- Three of these, turning in step, drive two discs in opposed orbits of 1.8 mm radius. Heights are from the plane between the discs, positive toward the gear.
- Disc bearings: needle cages, 18 mm inside, 12 wide, no inner ring, centred at ±6.05.
- Beyond them: retaining washers, 12.2 mm bore and 1.2 thick, from ±12.45; then tapered bearings, 12 mm bore and 10 wide, backs at ±13.65.
- Gear: splined bore JIS D2001 12 × 10 × 1, web from 31.85 to 37.35, held by two 12 × 1 shaft circlips. Its teeth are in phase with its spline. The shaft must end below 43.85.
- Peak loads: 12 N m and a 680 N tooth force at 37.85; about 7 kN at each disc.
- Up to 3,600 rpm, in grease; 9,000 a year.

Needles without an inner ring run on the shaft itself, so its surface must be hard over a tough core: 16MnCr5, case hardened. The shaft is turned from bar, its spline hobbed, the two throws turned in offset jaws, and bearings and throws ground between centres after hardening.

The throws are 18 mm across, 1.8 mm off the axis and opposite each other. A spline tooth lines up with the lower throw and serves as the angle datum for turning and grinding. That is how three shafts and their gears stay in step.

Journals are 12.015 mm, a press fit in the bearing cones. Grinding reliefs separate the throws and clear each journal's shoulder.

A 9.4 mm neck lets the hob run out below the spline. The tooth force, 13.7 mm away, and 12 N m of torque give about 170 MPa there. The top ends at 40.35, beyond the upper circlip groove.

CAD program (FreeCAD, mm):

```python
"""Crankshaft."""

import math
import FreeCAD as App
import Part
from FreeCAD import Vector


def polar(radius, angle):
    return radius * math.cos(math.radians(angle)), radius * math.sin(math.radians(angle))


BREAK = 0.3  # broken edges
CHAMFER = 0.5  # lead-in of bores and shaft ends
END_PLAY = 0.1  # beside each disc, pin and gear
PRESS = 0.015  # the journals in their bearing cones: the top of m5
RING_Z0 = 26
ECCENTRICITY = 1.8
DISC_T = 12
PILLAR_Z0 = RING_Z0
PILLAR_H = 2 * DISC_T + 3 * END_PLAY
MID_Z = PILLAR_Z0 + PILLAR_H / 2  # between the discs
JOURNAL_D = 12
CONE_W = 10
THROW_D = 18
WASHER_T = 1.2
WASHER_SUNK = 0.3  # behind the carrier's faces, which alone guide the discs; a crank's height scatters by 0.24
SHOULDER_Z = PILLAR_H / 2 + WASHER_SUNK  # from the crank's middle to each throw's end
CONE_Z = SHOULDER_Z + WASHER_T  # and to each cone's back
PRESSURE_ANGLE = 20
GEAR_Z0, GEAR_W = 70, 12
RECESS_DEPTH = 6.5
WEB_T = GEAR_W - RECESS_DEPTH
SPLINE_MODULE, SPLINE_TEETH, SPLINE_D = 1, 10, 11.8  # JIS D2001 12 x 10 x 1
SPLINE_SHIFT, SPLINE_THINNING = 1.05, 0.18  # the standard's root and flanks, from a full-depth hob
CRANK_SUNK = 3.5  # below the gear's face
CRANK_TOP = GEAR_Z0 + GEAR_W - CRANK_SUNK - MID_Z
CRANK_FOOT = -CONE_Z - CONE_W - CHAMFER
NECK_D, NECK_Z0, SPLINE_Z0 = 9.4, CONE_Z + CONE_W + CHAMFER, GEAR_Z0 - MID_Z - 2  # the hob's run-out
WAIST_D, WAIST_W = 12.6, 1.5  # grinding relief between the throws
RELIEF_D, RELIEF_W = 11.5, 1  # and at each journal's shoulder
NECK_FILLET = WAIST_W / 2
GEAR_CLIP_D, GEAR_CLIP_T, GEAR_CLIP_W = 11.4, 1, 1.1  # DIN 471 12: groove at the low end of 11.5 h11, ring, groove width
GEAR_CLIPS = (GEAR_Z0 - MID_Z - GEAR_CLIP_T, GEAR_Z0 - MID_Z + WEB_T + END_PLAY)
CENTRE_D, CENTRE_PILOT, CENTRE_DEPTH = 4.25, 2, 4  # DIN 332 A2
ORIGIN, Z_AXIS = Vector(0, 0, 0), Vector(0, 0, 1)


def half_section(*points):
    """A face of (radius, height) points, to be revolved about Z."""
    corners = [Vector(r, 0, z) for r, z in points]
    return Part.Face(Part.makePolygon(corners + corners[:1]))


def round_groove(bottom_d, width, z):
    """A ring about Z with a round inner side, centred on that height."""
    bottom, half = bottom_d / 2, width / 2
    low, high = Vector(bottom + half, 0, z - half), Vector(bottom + half, 0, z + half)
    arc = Part.Arc(high, Vector(bottom, 0, z), low).toShape()
    sides = Part.makePolygon([low, Vector(THROW_D, 0, z - half), Vector(THROW_D, 0, z + half), high])
    return Part.Face(Part.Wire([arc] + sides.Edges)).revolve(ORIGIN, Z_AXIS, 360)


def half_tooth(module, teeth, shift, thinning, radius):
    """Half the angle that an involute tooth fills at that radius."""
    alpha = math.radians(PRESSURE_ANGLE)
    base = module * teeth / 2 * math.cos(alpha)
    roll = math.acos(base / max(radius, base))
    thickness = module * (math.pi / 2 + 2 * shift * math.tan(alpha)) - thinning
    return math.degrees(thickness / (module * teeth) + math.tan(alpha) - alpha - math.tan(roll) + roll)


def tooth_gap(module, teeth, shift, thinning, tip_d):
    """The gap between two involute teeth, about +X, with a round root."""
    root = module * (teeth / 2 + shift - 1.25)
    start, end = root + 0.35 * module, tip_d / 2 + 0.1
    radii = [start + (end - start) * k / 4 for k in range(5)]
    flank = [Vector(*polar(r, 180 / teeth - half_tooth(module, teeth, shift, thinning, r)), 0) for r in radii]
    mirrored = [Vector(p.x, -p.y, 0) for p in flank]
    left, right = Part.BSplineCurve(), Part.BSplineCurve()
    left.interpolate(flank)
    right.interpolate(mirrored)
    peak = Vector(end + 1, 0, 0)
    return Part.Face(Part.Wire([
        left.toShape(),
        Part.LineSegment(flank[-1], peak).toShape(),
        Part.LineSegment(peak, mirrored[-1]).toShape(),
        right.toShape(),
        Part.Arc(mirrored[0], Vector(root, 0, 0), flank[0]).toShape()]))


journal, spline, neck = (JOURNAL_D + PRESS) / 2, SPLINE_D / 2, NECK_D / 2
sink = (CENTRE_D - CENTRE_PILOT) / 2 / math.tan(math.radians(30))
crank = half_section(
    (0, CRANK_FOOT), (journal - CHAMFER, CRANK_FOOT), (journal, CRANK_FOOT + CHAMFER),
    (journal, NECK_Z0 - CHAMFER), (journal - CHAMFER, NECK_Z0), (neck, NECK_Z0), (neck, SPLINE_Z0), (spline, SPLINE_Z0),
    (spline, CRANK_TOP - BREAK), (spline - BREAK, CRANK_TOP), (0, CRANK_TOP)).revolve(ORIGIN, Z_AXIS, 360)
crank = crank.makeFillet(NECK_FILLET, [
    e for e in crank.Edges
    if isinstance(e.Curve, Part.Circle) and abs(e.CenterOfMass.z - NECK_Z0) < 0.01 and abs(e.Curve.Radius - neck) < 0.01])

# Two throws, opposite each other, with lead-ins for the needles and reliefs for the grinding wheel
for way in (-1, 1):
    throw = Part.makeCylinder(THROW_D / 2, SHOULDER_Z, Vector(0, -way * ECCENTRICITY, 0), Vector(0, 0, way))
    throw = throw.makeChamfer(CHAMFER, [e for e in throw.Edges if abs(e.CenterOfMass.z - way * SHOULDER_Z) < 0.01])
    crank = crank.fuse(throw).removeSplitter()
crank = crank.cut(round_groove(WAIST_D, WAIST_W, 0))
for way in (-1, 1):
    crank = crank.cut(round_groove(RELIEF_D, RELIEF_W, way * (SHOULDER_Z + RELIEF_W / 2)))
crank = crank.removeSplitter()

# Circlip grooves
for z in GEAR_CLIPS:
    crank = crank.cut(half_section(
        (GEAR_CLIP_D / 2, z), (journal, z), (journal, z + GEAR_CLIP_W), (GEAR_CLIP_D / 2, z + GEAR_CLIP_W)
    ).revolve(ORIGIN, Z_AXIS, 360))

# Spline, with a tooth in line with the lower throw: the throws are turned and ground from it
gap = tooth_gap(SPLINE_MODULE, SPLINE_TEETH, SPLINE_SHIFT, SPLINE_THINNING, SPLINE_D)
gap = gap.translated(Vector(0, 0, SPLINE_Z0)).extrude(Vector(0, 0, CRANK_TOP - SPLINE_Z0))
crank = crank.cut([gap.rotated(ORIGIN, Z_AXIS, 360 / SPLINE_TEETH * k) for k in range(SPLINE_TEETH)])

# Centre holes
for z, way in ((CRANK_TOP, -1), (CRANK_FOOT, 1)):
    crank = crank.cut(half_section(
        (0, z), (CENTRE_D / 2, z), (CENTRE_PILOT / 2, z + way * sink), (CENTRE_PILOT / 2, z + way * CENTRE_DEPTH),
        (0, z + way * (CENTRE_DEPTH + 0.3 * CENTRE_PILOT))).revolve(ORIGIN, Z_AXIS, 360))

result = crank.removeSplitter()
Part.show(result)
```
